- Upright between two discs of a toy claw's cage; it carries the two lugs from which one finger's links hang.
- Datum: the middle of the wall's inner face.
- The discs are 2 mm thick, 75 mm across and 25.5 mm apart. The wall's inner face stands 30 mm from their centre. Each disc has a slot 12.5 × 2.2 mm for it.
- Under the lower disc, at least 0.5 mm is free for anything that stands through.
- The lugs are 2 mm thick, at mid height, 6.5 mm to each side of the middle. Each has a tongue 16.25 mm long, to be gripped by its ends, and a tab that stands in the lower disc, next to the wall's outer face, so that the lug can't be drawn out.
- The links push the pair of lugs up with up to 12 N, or pull them down with up to 25 N and, as the links slant, outward with up to 15 N.
- A child presses it together by hand, without glue.
- 150,000 a year.

The downward pull is the larger load, and the wall's shoulders take it straight into the lower disc. The 15 N outward can't draw the lugs from the wall, as their tabs stand in the lower disc. Only the 12 N upward relies on friction.

The wall is laser-cut from 2 mm plywood, 30 mm wide and 25.5 mm high between shoulders. It has a tenon at each end, 12.75 mm long for the 12.5 mm slots. The 0.25 mm of interference still grips when both parts stray by 0.1 mm. The corners have 0.4 mm chamfers so that a child can start them. The foot tenon stands 0.4 mm through its disc, so its full-length part grips over the whole sheet. The top one ends flush.

Two mortises, 16 × 2.2 mm, take the lugs, again with 0.25 mm of grip along their length and play across. The 30 mm width leaves 7.4 mm of wood outside each mortise, and there is 4.75 mm above and below.

CAD program (CadQuery, mm):

```python
"""Upper wall. The origin is the middle of its inner face, between the shoulders; +Y is up, and +Z points outward, to the lugs."""

import cadquery as cq

SHEET = 2
PRESS = 0.25  # a tenon is this much longer than its mortise, and still grips when both stray by the laser's 0.1
SLIP = 0.2  # play of a lug's tongue across its mortise, so that it is gripped by its ends only
LEAD_IN = 0.4  # chamfer on the tenons; the foot tenon stands through its disc by as much, and grips over the whole sheet
WALL_H = 25.5
UPPER_WALL_W = 30
MORTISE = 12.5
LUG_MORTISE = 16
FORK_PITCH = 13  # of the two upper lugs
FORK_V = FORK_PITCH / 2
UPPER_LUGS_AT = [-FORK_V, FORK_V]
width = UPPER_WALL_W
lugs_at = UPPER_LUGS_AT

tenons = (
    cq.Workplane("XY")
    .center(0, -LEAD_IN / 2)
    .rect(MORTISE + PRESS, WALL_H + 2 * SHEET + LEAD_IN)
    .extrude(SHEET)
    .edges("|Z")
    .chamfer(LEAD_IN)
)
mortises = (
    cq.Workplane("XY")
    .pushPoints([(v, 0) for v in lugs_at])
    .rect(SHEET + SLIP, LUG_MORTISE)
    .extrude(SHEET)
)
plate = (
    cq.Workplane("XY")
    .rect(width, WALL_H)
    .extrude(SHEET)
    .union(tenons)
    .cut(mortises)
)

result = plate
```
